This shaft carries one driven wheel of a rail cart and takes power from a reducer that hangs on it; 100 are needed a year. From the wheel's middle, the wheel's 100 mm bore covers 50 mm each way, and two bearings of 90 mm bore lie from 73 to 113 mm on both sides; then, inward only, come an 80 mm seal at 128 to 138 mm, the reducer's keyed sleeve of 60 mm bore from 264 to 418 mm, and a pressed coupling hub of 50 mm bore from 424.5 to 512.8 mm, which the shaft fills as far as 506.5 mm, while a 110 mm seal runs at 58 to 70 mm. The wheel brings 77 kN, the reducer 7.5 kN crosswise at 341 mm, and a brake stop 2,300 N m, which may all go to the wheel or all to the coupling; the sleeve must slide on and be held endwise.

Every part inward of the wheel goes on from that end, so the diameters fall in that order: 110, 90, 80, 60 and 50 mm. I turn the shaft from 42CrMo4 bar that is bought quenched and tempered, so no later heat treatment bends it. All seats are ground in one holding.

The 110 mm collar stops the wheel and carries the inner seal. Bending at the wheel is 77 kN x 0.186 m / 4 = 3.6 kN m, and 0.9 from the reducer: 52 MPa at 100 mm with the keyseat cut. Where the 80 mm length begins, the reducer's push gives 33 MPa. The 50 mm end is the weakest in torsion: 100 MPa with all the torque and the keyseat cut.

The wheel's seat is 100.08 mm and the hub's 50.05, for press fits. The sleeve's is 59.9, so that it slides; a shoulder and a circlip groove hold it. Three keyseats are milled: 28 x 80, 18 x 110 and 14 x 70 mm.

The model, in build123d:

```python
"""Long drive shaft."""

from collections import namedtuple
from build123d import *

Key = namedtuple("Key", "shaft width height length shaft_depth hub_depth")  # DIN 6885 A
Ring = namedtuple("Ring", "bore outside width")
Circlip = namedtuple("Circlip", "groove slot thickness outside")  # DIN 471
TRACK = 1480  # wheel centres, for 1435 gauge on 24 kg/m rail
WHEEL_W = 100
WHEEL_X = TRACK / 2
BEARING_FIT = 0.02  # m6 journals
HUB_FIT, WHEEL_FIT = 0.05, 0.08  # interference on ground seats
QUILL_PLAY = 0.1
SEAL_LEAD = {30: 3, 70: 4, 80: 4.5, 110: 5.5}  # DIN 3760: the lead-in of each shaft is so long, and starts so much under its diameter
WHEEL_BEARING = Ring(90, 160, 40)  # 22218
WHEEL_SEAL = Ring(110, 130, 12)  # its lip faces the wheel, so that spent grease can leave
SEAT_GAP = 5
SEAT_SHOULDER = 16
SHOULDER_GAP = 2  # the outer rings stand clear of the seats' shoulders, so that the caps alone take the wheel's thrust
SEAT_IN = WHEEL_W / 2 + SEAT_GAP  # along the axle, from the wheel's middle
BEARING_IN = SEAT_IN + SEAT_SHOULDER + SHOULDER_GAP
BEARING_OUT = BEARING_IN + WHEEL_BEARING.width
SHAFT_END = BEARING_OUT + 5
WHEEL_KEY = Key(100, 28, 16, 80, 10, 6.4)
SPLIT_X = -434
CASE_INSIDE = 70
SLOW_BEARING = Ring(80, 125, 22)
OUTPUT_SEAL = Ring(80, 100, 10)
RELIEF = 2
SEAL_LIP = 3
OUTPUT_BOSS_H = SLOW_BEARING.width + RELIEF + OUTPUT_SEAL.width + SEAL_LIP
QUILL = (-OUTPUT_BOSS_H - 5, CASE_INSIDE + OUTPUT_BOSS_H + 5)
AXLE_KEY = Key(60, 18, 11, 110, 7, 4.4)
QUILL_CLIP = Circlip(57, 2.15, 2, 68.6)
HUB_KEY = Key(50, 14, 9, 70, 5.5, 3.8)
HUB_L = 82
HUB_GAP = 3.5
LEFT_COUPLING_X = -230  # from the cart's middle, as is SPLIT_X
X = Vector(1, 0, 0)
Z = Vector(0, 0, 1)


def place(origin, x_dir=X, z_dir=Z):
    return Location(Plane(origin=origin, x_dir=x_dir, z_dir=z_dir))


def outline(*points):
    """A polygon through (x, y), or (x, y, radius) for a rounded corner."""
    area = sum(a[0] * b[1] - a[1] * b[0] for a, b in zip(points, points[1:] + points[:1]))
    with BuildSketch() as shape:
        Polygon(*[p[:2] for p in (points if area > 0 else points[::-1])], align=None)
        for x, y, radius in (p for p in points if len(p) == 3):
            fillet(shape.vertices().sort_by_distance((x, y, 0))[0], radius)
    return shape.sketch


def half_section(*points):
    """The section of a round piece through (diameter, z), or (diameter, z, chamfer)."""
    spots, path = [Vector(p[0] / 2, p[1]) for p in points], []
    for k, (point, spot) in enumerate(zip(points, spots)):
        neighbours = (spots[k - 1], spots[(k + 1) % len(spots)])
        path += [spot + (n - spot).normalized() * point[2] for n in neighbours] if len(point) == 3 else [spot]
    return Plane.XZ * outline(*[(p.X, p.Y) for p in path])


def seal_lead(d, end, way):
    """The two corners of a shaft's lead-in for a seal, from z = end onward along way."""
    lead = SEAL_LEAD[round(d)]
    return [(round(d) - lead, end), (d, end + way * lead)]


def key_place(key, z):
    """A key's place on its shaft, on the +x side."""
    return place((key.shaft / 2 - key.shaft_depth, 0, z), Z, X)


def keyseat(key, z):
    with BuildPart() as seat:
        with BuildSketch(Plane(key_place(key, z))):
            SlotOverall(key.length, key.width)
        extrude(amount=key.height)
    return seat.part


def middle(ends):
    return (ends[0] + ends[1]) / 2


def circlip_groove(clip, z, way):
    return half_section((clip.groove, z), (clip.outside, z), (clip.outside, z + way * clip.slot), (clip.groove, z + way * clip.slot))


def wheel_shaft(*steps):
    """Journals, wheel seat and collar; then, inward, any further steps as (diameter, z of its end); a seal runs on the first."""
    journal, seat, collar = WHEEL_BEARING.bore + BEARING_FIT, WHEEL_KEY.shaft + WHEEL_FIT, WHEEL_SEAL.bore
    points = [(0, SHAFT_END), (journal, SHAFT_END, 1), (journal, WHEEL_W / 2 - 1), (seat, WHEEL_W / 2 - 1, 1), (seat, -WHEEL_W / 2),
              (collar, -WHEEL_W / 2, 0.5), *seal_lead(collar, -BEARING_IN, 1)[::-1], (journal, -BEARING_IN), (journal, -SHAFT_END, 1)]
    for k, (d, end) in enumerate(steps):
        points += [(d, points[-1][1]), *([(d, end, 1)] if k else seal_lead(d, end, 1)[::-1])]
    with BuildPart() as shaft:
        revolve(half_section(*points, (0, points[-1][1])), Axis.Z)
        add(keyseat(WHEEL_KEY, 0), mode=Mode.SUBTRACT)
    return shaft.part


LONG_SHAFT_END = HUB_GAP - LEFT_COUPLING_X - WHEEL_X
QUILL_SEAT = [-WHEEL_X - SPLIT_X - z for z in QUILL]

with BuildPart() as shaft:
    add(wheel_shaft((OUTPUT_SEAL.bore, QUILL_SEAT[0]), (AXLE_KEY.shaft - QUILL_PLAY, LONG_SHAFT_END + HUB_L), (HUB_KEY.shaft + HUB_FIT, LONG_SHAFT_END)))
    revolve(circlip_groove(QUILL_CLIP, QUILL_SEAT[1], -1), Axis.Z, mode=Mode.SUBTRACT)
    add(keyseat(AXLE_KEY, middle(QUILL_SEAT)), mode=Mode.SUBTRACT)
    add(keyseat(HUB_KEY, LONG_SHAFT_END + HUB_L / 2), mode=Mode.SUBTRACT)

result = shaft.part
```
